This block joins a force balance to the pivot on which a ship model pitches. Measure from the pivot's axis, which runs across. The balance's underside is 20 mm above. Only its hub, 24 mm square, may be touched; it has four M4 threads on a 14 mm square and two 4 mm dowel holes, 8 mm fore and aft. The frame round the hub has 6.6 mm holes at 41 mm fore and aft. Pins there must stay 0.3 mm clear, and take over beyond 400 N or 10.5 N m. Rubber buffers, 15 mm across, hang at 51 mm fore and aft and 24 mm to each side. Two M4 screw heads, 7 mm across and 4 mm high, hang 52 mm forward, 6 mm to port and 12 mm to starboard. The model's lugs are 80 mm apart inside, with 8 mm stub pins for 22 × 7 mm ball bearings. Its plate lies 20 mm below the axis and tilts by 20 degrees. Test loads are 100 N each way and 5 N m. Often wet. Five a year.

The block must touch the hub and nothing else, so a 24 mm square pad stands 0.5 mm proud. Two wings, 94 mm over their ends and 8.5 mm thick, reach out to hold 6 mm guard pins. They are 24 mm wide and pass 4.5 mm clear of the buffers; the forward one ends 1.5 mm short of the screw heads.

The body is 28 mm wide, 33.5 mm high and 76 mm long, with a bearing seat in each end and at least 3 mm of wall round it. Its lower corner comes to 17.9 mm from the axis, measured square to the plate, when the plate tilts by 20 degrees, inside the 20 mm there is. The four M4 screws go up through the body with their heads sunk, for the same reason.

With 0.3 mm of guard clearance, hole position matters most. Pad, dowel holes and pin holes are cut in one set-up and held to 0.025 mm at the guards. It is milled from 6061 and anodised.

CAD program (build123d, mm):

```python
"""Pitch block. Only its pad touches the balance; the wings carry the pins that guard it.
The pivot's axis is the z axis, x runs fore and aft, and y points up."""

from build123d import *

CLEAR = {3: 3.4, 4: 4.5, 5: 5.5, 6: 6.6, 8: 9, 10: 11}
SUNK_HEAD = 9.2  # countersink for ISO 10642 M4
LEAD_IN = 0.3
HEAD_W = 96
ARM_T = 8
PIVOT_GAP = 2
DOWEL_DEPTH = 9
UPPER_W = HEAD_W - 2 * (ARM_T + PIVOT_GAP)
PITCH_BEARING = (22, 7)
SEAT_GRIP = 0.01
SEAT_RELIEF = (15, 0.5)
BALANCE_HUB = 24
GUARD_X = 41
GUARD_D = 6
HUB_SCREWS, HUB_DOWELS, GUARD_PINS = [(x, y) for x in (-7, 7) for y in (-7, 7)], [(-8, 0), (8, 0)], [(-GUARD_X, 0), (GUARD_X, 0)]
PITCH_DROP, BLOCK_L, BLOCK_STEP, WING_L, WING_Z, HUB_SINK = 20, 28, 0.5, 94, 11, (8, 4)
REAR = (0, 1, 0)
FRONT = (0, -1, 0)
BASE = (Align.CENTER, Align.CENTER, Align.MIN)


def outline(corners):
    """A polygon; a third number rounds that corner."""
    with BuildSketch() as sketch:
        with BuildLine():
            Polyline(*[c[:2] for c in corners], close=True)
        make_face()
        for x, y, radius in (c for c in corners if len(c) > 2):
            fillet(sketch.vertices().sort_by_distance((x, y, 0))[0], radius)
    face = sketch.face()
    return face if face.normal_at().Z > 0 else -face


def boss(points, way, d, length, mode=Mode.ADD):
    with Locations(*[Plane(p, z_dir=way) for p in points]):
        Cylinder(d / 2, length, align=BASE, mode=mode)


def drill(points, way, d, depth):
    boss(points, way, d, depth, Mode.SUBTRACT)


def countersink(points, way, d=CLEAR[4], across=SUNK_HEAD):
    with Locations(*[Plane(p, z_dir=way) for p in points]):
        Cone(across / 2, d / 2, (across - d) / 2, align=BASE, mode=Mode.SUBTRACT)


def ream(points, way, d, depth, mouths=2):
    """A bore that fits, with a lead-in at one mouth or both."""
    drill(points, way, d, depth)
    for side, along in ((1, 0), (-1, depth))[:mouths]:
        countersink([Vector(p) + Vector(way) * along for p in points], Vector(way) * side, d, d + 2 * LEAD_IN)


def block(xs, ys, zs, mode=Mode.ADD):
    with Locations((sum(xs) / 2, sum(ys) / 2, sum(zs) / 2)):
        Box(xs[1] - xs[0], ys[1] - ys[0], zs[1] - zs[0], mode=mode)


def both(size):
    return -size / 2, size / 2


def bearing_seats(xs, width, size):
    """A blind seat in each side, with a relief behind the inner ring."""
    for side in (-1, 1):
        mouths = [(x, 0, side * width / 2) for x in xs]
        ream(mouths, (0, 0, -side), size[0] - SEAT_GRIP, size[1], mouths=1)
        drill(mouths, (0, 0, -side), SEAT_RELIEF[0], size[1] + SEAT_RELIEF[1])


top, foot = PITCH_DROP - BLOCK_STEP, -BLOCK_L / 2
on_pad = lambda points, y: [(x, y, z) for x, z in points]
arm = [(BLOCK_L / 2, UPPER_W / 2), (BLOCK_L / 2, BALANCE_HUB / 2, 6.5), (WING_L / 2, BALANCE_HUB / 2, 3)]
side = arm + [(x, -z, *radius) for x, z, *radius in arm[::-1]]
with BuildPart() as part:
    extrude(Plane.XZ.offset(-top) * outline(side + [(-x, -z, *radius) for x, z, *radius in side]), top - foot, dir=FRONT)
    for end in (-1, 1):
        block(sorted((end * BLOCK_L / 2, end * WING_L)), (foot, WING_Z), both(UPPER_W), Mode.SUBTRACT)
    block(both(BALANCE_HUB), (top, PITCH_DROP), both(BALANCE_HUB))
    bearing_seats([0], UPPER_W, PITCH_BEARING)
    drill(on_pad(HUB_SCREWS, foot), REAR, CLEAR[4], PITCH_DROP - foot)
    drill(on_pad(HUB_SCREWS, foot), REAR, *HUB_SINK)
    ream(on_pad(HUB_DOWELS, PITCH_DROP), FRONT, 4, DOWEL_DEPTH, mouths=1)
    ream(on_pad(GUARD_PINS, top), FRONT, GUARD_D, top - WING_Z, mouths=1)

result = part.part
```
